- Joins a drone's leg to its skid.
- Datum: where the two tube axes cross, at right angles.
- The skid, 20 mm in diameter, runs straight through and is pushed in from one end.
- The leg, 25 mm in diameter with a 2 mm wall, comes from above, leaning 21° from upright across the skid. It can be cut to suit.
- The floor is 21 mm below the datum.
- Landing load: 0.86 kN straight up from the skid. It must also hold if an adhesive joint lets go.
- Mud and rain; as light as is sensible.
- 320 a year.

Two thin sleeves that meet at a right angle are awkward to mill from solid and would need welding if made from tube. Investment casting in A356 gives the shape at once, with 2.4 mm walls and rounded inside corners. Only the two bores and the rivet holes are machined.

The landing load should not hang on glue. About 0.8 kN of it runs along the leg, whose end stands on a ledge 18 mm above the skid's axis; on the tube's 145 mm² that is under 6 MPa. The stem holds the leg over 40 mm against the sideways share.

Both bores have 0.2 mm for adhesive, and one 4 mm rivet in each tube holds it if the bond fails. Below the ledge the stem is hollow to save weight.

The skid's sleeve is 25 mm across, so it stays 8.5 mm off the floor. It is painted.

CAD program (CadQuery, mm):

```python
"""Skid tee, from the datum: z runs up the leg, so it leans 21° from upright once fitted, and y runs along the skid."""

import cadquery as cq

GLUE_GAP = 0.2
RIVET_HOLE = 4.1
LEG_D = 25
SKID_D = 20
FITTING_WALL, SKID_TEE_L, SKID_TEE_H, LEG_START = 2.5, 34, 58, 18
TEE_RIVET = 42


def turned(*corners):
    """A solid of revolution about z, through corners (r, z)."""
    return cq.Workplane("XZ").polyline(corners).close().revolve(360, (0, 0), (0, 1))


LEG_FITTING_R, SKID_FITTING_R = LEG_D / 2 + FITTING_WALL, SKID_D / 2 + FITTING_WALL


def stem_core():
    r = (LEG_D + GLUE_GAP) / 2
    return turned((0, 0), (8, 0), (8, LEG_START), (r, LEG_START), (r, SKID_TEE_H - 0.5), (r + 0.5, SKID_TEE_H), (0, SKID_TEE_H))


def skid_tee_body():
    """A casting with its inside corners rounded."""
    return (
        cq.Workplane("XZ")
        .workplane(offset=-SKID_TEE_L / 2)
        .circle(SKID_FITTING_R)
        .extrude(SKID_TEE_L)
        .union(turned((0, 0), (10.5, 0), (LEG_FITTING_R, LEG_START - 2), (LEG_FITTING_R, SKID_TEE_H), (0, SKID_TEE_H)))
        .edges("not (%LINE or %CIRCLE)")
        .fillet(1.5)
    )


def make_skid_tee():
    skid_bore = cq.Workplane("XZ").circle((SKID_D + GLUE_GAP) / 2).extrude(SKID_TEE_L, both=True)
    rivets = cq.Workplane("YZ").pushPoints([(0, 0), (0, TEE_RIVET)]).circle(RIVET_HOLE / 2).extrude(LEG_D)
    return skid_tee_body().cut(stem_core()).cut(skid_bore).cut(rivets)


result = make_skid_tee()
```
